Carries one motor, one landing leg and one end of a battery rail on a four-rotor drone.

- Datum: hub centre, measured along the arm.
- Hub: a lock plate, made as thick as the arm, has a round-nosed wedge opening: nose radius 7.25 mm centred at 35, widening to about 19 mm at the lock plate's edge, at radius 42. Plates above and below, 30 mm wide, reach to 90, with M4 bolts at 48 and 76.
- Rail: one M4 bolt at 186.
- Leg, below: M3 bolts at 207.5 and 239.5, 8 mm to each side.
- Motor, on top at 295: four M4 on a 30 mm circle, set at 45°. Its shaft head, 8.5 mm across, reaches 2.5 mm below its base. The bell is 50 mm across.
- Loads: 55 N up at the motor; in a hard landing, 125 N up at 405.
- Knocks from careless handling.
- 8,000 a year.

Landing decides the section. At the outer hub bolt, where the hole leaves 25.5 mm of width, the moment is up to 125 × 0.329 = 41 N m. With 8 mm of thickness that gives 151 MPa, against about 240 for 6061-T6. At 6 mm it would be 269 MPa.

The root is the lock plate's wedge with 0.25 mm of play all round. Two bolts, 28 mm apart, clamp it and hold its direction. From 60 to 88 mm it is 30 mm wide, like the plates, then it tapers.

At the motor the arm swells to a 42 mm round pad, joined by 30 mm radii. A 12 mm hole clears the shaft's head. A rounded nose runs on to 325.5 mm, 5.5 mm beyond the bell, and takes an end-on knock before the bell does.

Everything lies in one outline with through holes, so the arm is routed from flat plate in one clamping and anodised black.

The model, in build123d:

```python
"""Arm."""

import math
from functools import cache
from build123d import *

CLEARANCE = {2: 2.2, 3: 3.4, 4: 4.5}
ARM_T = 8
ARM_W = 26
ARM_REACH = 295
ARM_NOSE, ARM_NOSE_R, ARM_SHOULDER, ARM_ROOT_W = 35, 7, 60, 30  # root in the lock plate
ARM_TAPER, PAD_BLEND, BUMPER_BLEND = (88, 104), 30, 4
ARM_BOLTS = (48, 76)
PAD_R, PAD_HOLE, BUMPER_AT, BUMPER_R = 21, 12, 24, 6.5
MOTOR_PCD = 30
LEG_AT = 219
LEG_BOLT_XS = (-11.5, 20.5)
LEG_BOLT_Y = 8
RAIL_AT = 186


def polar(r, angle):
    return r * math.cos(math.radians(angle)), r * math.sin(math.radians(angle))


def corners(sketch, inside):
    """The sharp inside or outside corners of a flat outline."""
    face, found = sketch.face(), []
    for vertex in face.outer_wire().vertices():
        filled = sum(face.is_inside(Vector(vertex) + Vector(*polar(0.2, 10 * k + 3))) for k in range(36))
        if filled > 19 if inside else filled < 17:
            found.append(vertex)
    return found


MOTOR_HOLES = [polar(MOTOR_PCD / 2, 45 + 90 * k) for k in range(4)]
LEG_HOLES = [(x, side * LEG_BOLT_Y) for x in LEG_BOLT_XS for side in (-1, 1)]


@cache
def arm_root(play=0.0):
    """The round-nosed wedge that seats in the lock plate."""
    nose, half, run = ARM_NOSE_R + play, ARM_ROOT_W / 2 + play, ARM_SHOULDER - ARM_NOSE
    flank = math.degrees(math.atan2(half, run) - math.asin(nose / math.hypot(half, run)))
    x, y = polar(nose, 90 + flank)
    with BuildSketch() as root:
        with BuildLine():
            ThreePointArc((ARM_NOSE + x, y), (ARM_NOSE - nose, 0), (ARM_NOSE + x, -y))
            Polyline((ARM_NOSE + x, -y), (ARM_SHOULDER, -half), (ARM_TAPER[0], -half), (ARM_TAPER[0], half), (ARM_SHOULDER, half), (ARM_NOSE + x, y))
        make_face()
    return root.sketch


with BuildPart() as arm:
    with BuildSketch() as plan:
        add(arm_root())
        beam = [(ARM_TAPER[0], ARM_ROOT_W / 2), (ARM_TAPER[1], ARM_W / 2), (ARM_REACH, ARM_W / 2)]
        Polygon(*[(x, -y) for x, y in beam], *beam[::-1], align=None)
        with Locations((ARM_REACH, 0)):
            Circle(PAD_R)
            SlotCenterToCenter(2 * BUMPER_AT, 2 * BUMPER_R)
        fillet([v for v in corners(plan, inside=True) if ARM_TAPER[1] < v.X < ARM_REACH], PAD_BLEND)
        fillet([v for v in corners(plan, inside=True) if v.X > ARM_REACH], BUMPER_BLEND)
    extrude(amount=ARM_T)
    with Locations(*[(x, 0) for x in (*ARM_BOLTS, RAIL_AT)], *[(ARM_REACH + x, y) for x, y in MOTOR_HOLES]):
        Hole(CLEARANCE[4] / 2)
    with Locations(*[(LEG_AT + x, y) for x, y in LEG_HOLES]):
        Hole(CLEARANCE[3] / 2)
    with Locations((ARM_REACH, 0)):
        Hole(PAD_HOLE / 2)

result = arm.part
```
